One tower of our board stacker is screwed down at its front and rear to two closed floor tubes. I need the piece that sits between tube and tower at each place.

The tube is 80 mm square with 3 mm walls and 6 mm outside corner radii; its top is 90 mm above the floor. The tower's foot is a 10 mm plate whose underside must lie 100 mm above the floor, level with the machine's other tower. It has two 11 mm holes, 180 mm apart on the tube's centre line. M8 x 20 screws go in from above, each with a 2 mm washer, and nobody can get a nut inside the tube. The tower with its load weighs about 260 kg and rests on two of these pieces. We need 24 a year.

The two levels leave exactly 10 mm, so this is a piece of 10 mm S235 plate, laser-cut and welded to the tube. The tube's 3 mm wall is too thin for an M8 thread, so the pad carries the threads.

Of each 20 mm screw, 2 mm is in the washer and 10 mm in the foot. That leaves 8 mm in the pad, one full diameter of thread, and the tip stays clear of the tube below. I drill and tap the two holes once the pad is on the tube, so welding cannot shift them.

It is 220 mm long, which leaves 20 mm beyond each hole's centre. The tube's flat top is 68 mm wide between its corner radii. At 60 mm the pad leaves 4 mm of flat on each side for the weld. The 260 kg only presses on it, and needs no more section than the threads do.

The model, in CadQuery:

```python
"""Tower pad."""

import cadquery as cq

PLATE = 10
CORNER = 4  # corners of laser-cut plates
PAD, PAD_SCREWS = (220, 60), (-80, 100)

plate = (
    cq.Workplane("XY")
    .rect(*PAD)
    .extrude(PLATE)
    .edges("|Z")
    .fillet(CORNER)
    .faces(">Z")
    .workplane(origin=(0, 0, PLATE))
    .rarray(PAD_SCREWS[1] - PAD_SCREWS[0], 1, 2, 1)
    .hole(8)
)

result = plate
```
